A push-along toy of about 0.56 kg runs on two of these, 200,000 a year. The datum is the outer face of the body rib that carries the axle. The axle is 3 mm steel, turns with the wheels, and ends 10.2 mm out from that face, with its last 9 mm knurled and a 0.3 mm chamfer at the end.

A rubber band 6.7 mm wide, with a free bore of 44.7 mm and 1.65 mm thick, forms the tread at a radius of about 24 mm. Its inner edge lies 6.0 mm from the datum. A disc with a spigot 41.9 mm across and 3 mm long closes the side toward the body and keeps the band on. It is glued in, its face toward the body lies 3.7 mm from the datum, and the hub passes through a 6.8 mm hole in it. The fender leaves a radius of 25 mm out to 19 mm from the datum, 21.5 mm at 24, 13.5 mm at 26 and 6 mm at 29. Children will pull at the wheel with up to 90 N and drop the toy from 850 mm onto hard floors.

The wheel is a hollow cup, because a solid one of this width would sink and cool slowly. It is injection moulded in ABS, open toward the body, where the disc covers it.

The band's seat is 45.2 mm across, which stretches the 44.7 mm bore. A shoulder 47.6 mm across stops the band on the outside and stays below the tread.

The hub tapers from 7 mm at the face to 6.4 mm at its end, is 6.5 mm thick where it passes through the disc, and begins 0.5 mm from the rib, so it also locates the axle sideways. Its bore is 2.96 mm for the 3 mm axle, and the knurl bites into it. A 0.8 mm lead-in starts the pin straight. The full bore is 9.9 mm deep and ends in a step just past the axle's end. A narrower hole continues behind it, so that the hub is not a solid lump under the 2 mm face. The step is no firm stop for pressing: it is only 0.2 mm wide, and the axle's chamfered end, 2.4 mm across, enters the 2.5 mm hole behind it. The press's travel must therefore be set to leave the axle 9.7 mm deep in the hub. The grip against 90 N has to be tested.

CAD program (OpenSCAD, mm):

```openscad
// Side wheel.
// A cup with a hub cap, a seat for the tyre and a hub. z points outward from the
// disc's face toward the body, which lies 3.7 out from the brief's datum.

$fn = 180;
eps = 0.01;

WHEEL_R = 24;
AXLE_D = 3;
TYRE_FROM = 2.3;
TYRE_WIDTH = 6.7;
TYRE_T = 1.4;
WHEEL_FACE = [[23.8, 9], [23.7, 15], [23, 17.4], [21, 18.8], [11.3, 21.2], [10.8, 23.2], [5, 24.2], [0, 24.4]]; // [r, z]
WHEEL_ROOM = [[21, TYRE_FROM], [20.8, 15.6], [19.8, 17], [9.4, 19.6], [9, 21.5], [0, 22.4]];
HUB_D = 7;
HUB_STAND = 3.2;
HUB_BORE = 2.96;
HUB_DEPTH = 9.9;
ROUNDING = 1;

seat = WHEEL_R - TYRE_T;
room_top = WHEEL_ROOM[len(WHEEL_ROOM) - 1][1];

function unit(v) = v / norm(v);

// Arc of radius r that rounds corner p on the way from a to b
function round_corner(a, p, b, r, steps = 12) =
    let (
        u = unit(a - p),
        v = unit(b - p),
        half = acos(u * v) / 2,
        centre = p + unit(u + v) * r / sin(half),
        side = sign(u[1] * v[0] - u[0] * v[1]),
        start = atan2(-u[1], -u[0]) - 90 * side,
        turn = side * (180 - 2 * half)
    )
    [for (i = [0:steps])
        let (angle = start + turn * i / steps)
        centre + r * [cos(angle), sin(angle)]];

module cup_section() {
    points = concat(
        [[seat - 0.1, TYRE_FROM], [seat, TYRE_FROM + TYRE_WIDTH]],
        WHEEL_FACE,
        [for (i = [len(WHEEL_ROOM) - 1:-1:0]) WHEEL_ROOM[i]]
    );
    n = len(points);
    polygon([
        for (i = [0:n - 1])
            let (p = points[i])
            each (p[1] > 14 && p[0] > 4
                ? round_corner(points[(i + n - 1) % n], p, points[(i + 1) % n], ROUNDING)
                : [p])
    ]);
}

module hub_section() {
    polygon([[0, -HUB_STAND], [HUB_D / 2 - 0.3, -HUB_STAND], [HUB_D / 2, 23], [0, 23]]);
}

module side_wheel() {
    difference() {
        rotate_extrude() union() {
            cup_section();
            hub_section();
        }
        translate([0, 0, -HUB_STAND]) {
            translate([0, 0, -eps])
                cylinder(h = HUB_DEPTH + eps, d = HUB_BORE);
            cylinder(h = room_top + HUB_STAND, r1 = HUB_BORE / 2 - 0.1, r2 = HUB_BORE / 2 - 0.4);
            translate([0, 0, -eps])
                cylinder(h = 0.8 + eps, r1 = AXLE_D / 2 + 0.4, r2 = HUB_BORE / 2);
        }
    }
}

side_wheel();
```
